This shaft carries the torque of a hollow-shaft reducer up to the gear ring of a welding turntable. Heights are from the upper end of the reducer's sleeve.

- Sleeve: bore 45 H8, 197 mm long downward, keyway for a 14 x 9 key. It fixes the shaft's height; a washer with an M12 screw pulls from below.
- Bearing 6211 (bore 55) at 89.5 to 110.5 mm. It floats in its housing.
- Seal for a 65 mm shaft at 114 to 124 mm.
- Gear ring: 119 teeth, module 6, 20°, at 130 to 170 mm; centre distance 408 mm, ratio 7:1.
- Parts of the table pass overhead at 177 mm.
- It turns at up to 3.5 rpm, both ways, with 480 N m. A clutch slips at 720 N m.
- The teeth run in grease, with some dust.
- It must be possible to draw the shaft out upward.
- 60 a year.

At slip, the teeth of the 102 mm pitch circle carry 720 / 0.051 = 14.1 kN. The root then sees 14,100 / (40 x 6 x 0.303) = 194 MPa, so the steel is 42CrMo4, with induction-hardened teeth against wear.

The 17 teeth are hobbed on the shaft itself, which saves a second key and fit. They are 45 mm long with 2 mm chamfers, and cover the ring's whole 40 mm face.

The shaft is turned, and its fits are ground between centres. It steps up from 45 to 54, 55 and 65 mm, so sleeve and bearing each find a shoulder, and the seal runs on the 65 mm collar. Even counted as a plain 39.5 mm bar, to allow for the key seat, the lower end sees 60 MPa of torsion.

The key is 125 mm long: 32 kN / (111 x 3) = 96 MPa on its side. Both ends have M12 threads, the lower for the washer's screw, the upper for an eye bolt. Both are DIN 332 form D centres, whose 60° cone from 18.1 down to 13 mm carries the shaft for grinding. A mouth of 12.5 mm would leave a seat only 0.25 mm wide round the thread. The thread starts 9.5 mm deep, below the centre's relief. Through the 10 mm washer and the 1 mm gap above it, a countersunk screw 30 mm long would hold only 9.5 mm of thread, so the washer's designer is asked for an M12 x 35, which holds 14.5 mm.

The model, in CadQuery:

```python
"""Pinion shaft. The pinion is cut on the shaft's head.

z = 0 is the shaft's lower end, 196 mm below the upper end of the reducer's sleeve.
Names that end in _Z are heights above the turntable's foot.
"""

import math
import cadquery as cq

EDGE, LEAD_IN = 0.5, 1
MODULE = 6
PINION_TEETH = 17
BACKLASH = 0.2
PRESSURE_ANGLE = 20
PINION_Z, PINION_H, PINION_D, TOOTH_CHAMFER = 590, 45, MODULE * (PINION_TEETH + 2), 2
SHAFT_D, SHAFT_BODY, SHAFT_PLAY, SHAFT_FILLET = 45, 54, 0.02, 1
END_THREAD, END_DRILL, END_MOUTH, END_RELIEF = 28, 37, 18.1, 9.5  # DIN 332 form D, M12
KEY_W = 14
KEY_H = 9
KEY_L = 125
KEY_SEAT = 5.5
BEARING_BORE = 55
BEARING_W = 21
BEARING_GRIP = 0.01
SEAL_BORE, SEAL_W, SEAL_LEAD, SEAL_CLEAR = 65, 10, 3.5, 3  # DIN 3760, above the bearing in the same housing
SEAL_Z = PINION_Z - SEAL_CLEAR - SEAL_W
BEARING_Z = SEAL_Z - SEAL_LEAD - BEARING_W
REDUCER_Z = 378
SLEEVE_L = 170
SLEEVE_END = -112
SHAFT_Z = REDUCER_Z + SLEEVE_END + 1
SHAFT_L = PINION_Z + PINION_H - SHAFT_Z
KEY_AT, SLEEVE_SHOULDER, BEARING_SHOULDER, PINION_SHOULDER = (z - SHAFT_Z for z in (REDUCER_Z, REDUCER_Z + SLEEVE_L / 2, BEARING_Z + BEARING_W, PINION_Z))


def polar(radius, angle):
    return radius * math.cos(math.radians(angle)), radius * math.sin(math.radians(angle))


def gear_outline(teeth):
    """Involute teeth, thinned by half the backlash, with the root that a hob leaves."""
    alpha, pitch = math.radians(PRESSURE_ANGLE), MODULE * teeth / 2
    base, tip, nose = pitch * math.cos(alpha), pitch + MODULE, 0.25 * MODULE
    half = (math.pi * MODULE - BACKLASH) / 4
    sunk = 1.25 * MODULE - nose
    aside = half + sunk * math.tan(alpha) + nose / math.cos(alpha)
    root = []
    for slope in map(math.radians, (90, 60, 40, 28, 23)):
        x, y = pitch - sunk - nose * math.sin(slope), -sunk / math.tan(slope) - nose * math.cos(slope)
        root.append((math.hypot(x, y), math.atan2(y, x) + (aside + sunk / math.tan(slope)) / pitch))
    flank = []
    for share in (0.15, 0.4, 0.7, 1):
        r = root[-1][0] + share * (tip - root[-1][0])
        roll = math.acos(base / r)
        flank.append((r, half / pitch + math.tan(alpha) - alpha - math.tan(roll) + roll))
    side = root + flank
    tooth = [(r, -a) for r, a in side] + [(tip, 0)] + side[::-1]
    outline, step = cq.Workplane("XY"), 360 / teeth
    for k in range(teeth):
        spots = [polar(r, k * step + math.degrees(a)) for r, a in tooth]
        outline = outline.lineTo(*spots[0]) if k else outline.moveTo(*spots[0])
        for i in range(1, len(spots), 2):
            outline = outline.threePointArc(spots[i], spots[i + 1])
    return outline.close()


end, body, journal, collar, tip = (SHAFT_D - SHAFT_PLAY) / 2, SHAFT_BODY / 2, (BEARING_BORE + BEARING_GRIP) / 2, SEAL_BORE / 2, PINION_D / 2
roots = [(end, SLEEVE_SHOULDER), (journal, BEARING_SHOULDER), (collar, PINION_SHOULDER)]
piece = (
    cq.Workplane("XZ")
    .polyline([(0, 0), (end - LEAD_IN, 0), (end, LEAD_IN), roots[0], (body - EDGE, SLEEVE_SHOULDER), (body, SLEEVE_SHOULDER + EDGE),
               (body, BEARING_SHOULDER - BEARING_W - 2 * LEAD_IN), (journal, BEARING_SHOULDER - BEARING_W), roots[1],
               (collar - LEAD_IN, BEARING_SHOULDER), (collar, BEARING_SHOULDER + SEAL_LEAD), roots[2],
               (tip - TOOTH_CHAMFER, PINION_SHOULDER), (tip + TOOTH_CHAMFER, PINION_SHOULDER + 2 * TOOTH_CHAMFER),
               (tip + TOOTH_CHAMFER, SHAFT_L - 2 * TOOTH_CHAMFER), (tip - TOOTH_CHAMFER, SHAFT_L), (0, SHAFT_L)])
    .close()
    .revolve(360, (0, 0, 0), (0, 1, 0))
    .edges("%CIRCLE")
    .filter(lambda e: any(abs(e.radius() - r) < 1e-3 and abs(e.Center().z - z) < 1e-3 for r, z in roots))
    .fillet(SHAFT_FILLET)
)
piece = piece.intersect(gear_outline(PINION_TEETH).extrude(SHAFT_L))

# DIN 6885
keyway = (
    cq.Workplane("YZ")
    .workplane(offset=SHAFT_D / 2 - KEY_SEAT)
    .center(0, KEY_AT)
    .slot2D(KEY_L, KEY_W, 90)
    .extrude(KEY_H)
)
piece = piece.cut(keyway)

for face in ("<Z", ">Z"):  # DIN 332 centres, M12: for grinding, for the end washer, and for an eye bolt to draw the shaft
    piece = piece.faces(face).workplane(origin=(0, 0, 0)).cskHole(13, END_MOUTH, 60, END_RELIEF)
    piece = piece.faces(face).workplane(origin=(0, 0, 0)).hole(12, END_THREAD)
    piece = piece.faces(face).workplane(origin=(0, 0, 0)).hole(10.2, END_DRILL)

result = piece
```
